Each feed roller of a timber feeder turns on a fixed axle held by one end in a swinging arm. Four to a machine makes 1,600 a year. Zero is the arm's outer face, with the roller on the positive side.

- Arm: 14.4 mm thick, bore 16 mm.
- Behind it, a wall with a curved slot 12.6 mm wide, from -15.6 to -21.1 mm. The axle must reach into it, as the slot's end stops the arm's upward swing.
- Roller spindle: from 2.2 to 52.4 mm, on bushes of 15 mm bore at 3.2 to 23.2 and 31.4 to 51.4 mm. It needs 0.2 mm of play at each end and must come off for service.

At the roller's middle, 47.4 mm out, act 250 N upward and 150 N along the feed. A chain pulls with 380 N at up to 16.3 mm. Up to 90 rpm, in dust, so it must be greased from outside.

The axle is an overhung pin, worst loaded where it leaves its collar, 2 mm from the arm. The roller's 290 N gives 13 N·m there and the chain up to 5.4. On 14.94 mm that is about 57 MPa, well inside plain C45, turned from bar.

All diameters step from one collar of 24 mm. On one side a 16.04 mm seat is pressed into the arm until the collar stops it. Beyond that a 12 mm tail enters the slot by almost 5 mm and serves as the stop. On the other side the spindle's bushes run with 0.06 mm of play.

A circlip groove near the free end holds a 1 mm washer and leaves the spindle its play. Once the clip is off, the axle leaves the spindle free to slide out with its chain.

The end is tapped M6 for a nipple. A 5 mm bore leads from it to a 3 mm cross hole at 27.3 mm, midway between the bushes.

The model, in build123d:

```python
"""Roller axle, along z with the roller's end up. The arm's outer face, zero in the brief, is at z = 47.6."""

from build123d import *

PLAY = 0.06  # running fits, off the shaft
TIGHT = 0.04
END_PLAY = 0.2
WEB_X = (92, 100)
ARM_X = (33.2, 47.6)
AXLE_D, AXLE_SEAT, AXLE_TAIL, SPINDLE_X = 15, 16, 12, (49.8, WEB_X[1])
AXLE_END, AXLE_GREASE = SPINDLE_X[1] + 4.5, sum(SPINDLE_X) / 2
SLOT_X = 26.5
CUT = Mode.SUBTRACT


def across(x):
    """The plane at x, parallel to the axle; a sketch on it is in y and z."""
    return Plane.YZ.offset(x)


def outline(points, plane=Plane.XY):
    """A polygon. A third number rounds that corner, or chamfers it if it is negative."""
    with BuildSketch(plane) as sketch:
        Polygon(*[p[:2] for p in points], align=None)
        for p in points:
            if len(p) > 2 and p[2]:
                corner = sketch.vertices().sort_by_distance(p[:2])[0]
                fillet(corner, p[2]) if p[2] > 0 else chamfer(corner, -p[2])
    return sketch.sketch


def half(points):
    """The half section (r, z) of a round piece."""
    return outline(points, Plane.XZ)


def stepped(ends, *steps, bore=0, lead=0.5):
    """The half section of a shaft: each step is (diameter, z where it ends); its outer corners are chamfered."""
    points, z = [(bore / 2, ends, -lead if bore else 0)], ends
    sizes = [0, *(d for d, _ in steps), 0]
    for k, (d, to) in enumerate(steps):
        edge = [-lead if d - other > 2.2 * lead + (bore if not other else 0) and to - z > 2.5 * lead and d - other > 2.4 else 0 for other in (sizes[k], sizes[k + 2])]
        points += [(d / 2, z, edge[0]), (d / 2, to, edge[1])]
        z = to
    return half([*points, (bore / 2, z, -lead if bore else 0)])


def discs(centres, d, plane=Plane.XY):
    with BuildSketch(plane) as sketch:
        with Locations(*centres):
            Circle(d / 2)
    return sketch.sketch


def hole(d, depth, lead=0, over=2):
    """A drilled or bored hole down from z = 0."""
    with BuildPart() as tool:
        mouth = [(d / 2, -lead), (d / 2 + lead, 0)] if lead else []
        revolve(half([(0, -depth), (d / 2, -depth), *mouth, (d / 2 + lead, over), (0, over)]), Axis.Z)
    return tool.part


clip = SPINDLE_X[1] + END_PLAY + 1
with BuildPart() as axle:
    revolve(stepped(SLOT_X + 0.8, (AXLE_TAIL, ARM_X[0] + 0.2), (AXLE_SEAT + TIGHT, ARM_X[1]), (24, SPINDLE_X[0] - END_PLAY), (AXLE_D - PLAY, clip), (14.3, clip + 1.1), (AXLE_D - PLAY, AXLE_END)), Axis.Z)
    with Locations((0, 0, AXLE_END)):
        add([hole(6, 8), hole(5, 34)], mode=CUT)  # M6 for the nipple, and the grease way
    extrude(discs([(0, AXLE_GREASE)], 3, across(0)), 10, mode=CUT)

result = axle.part
```
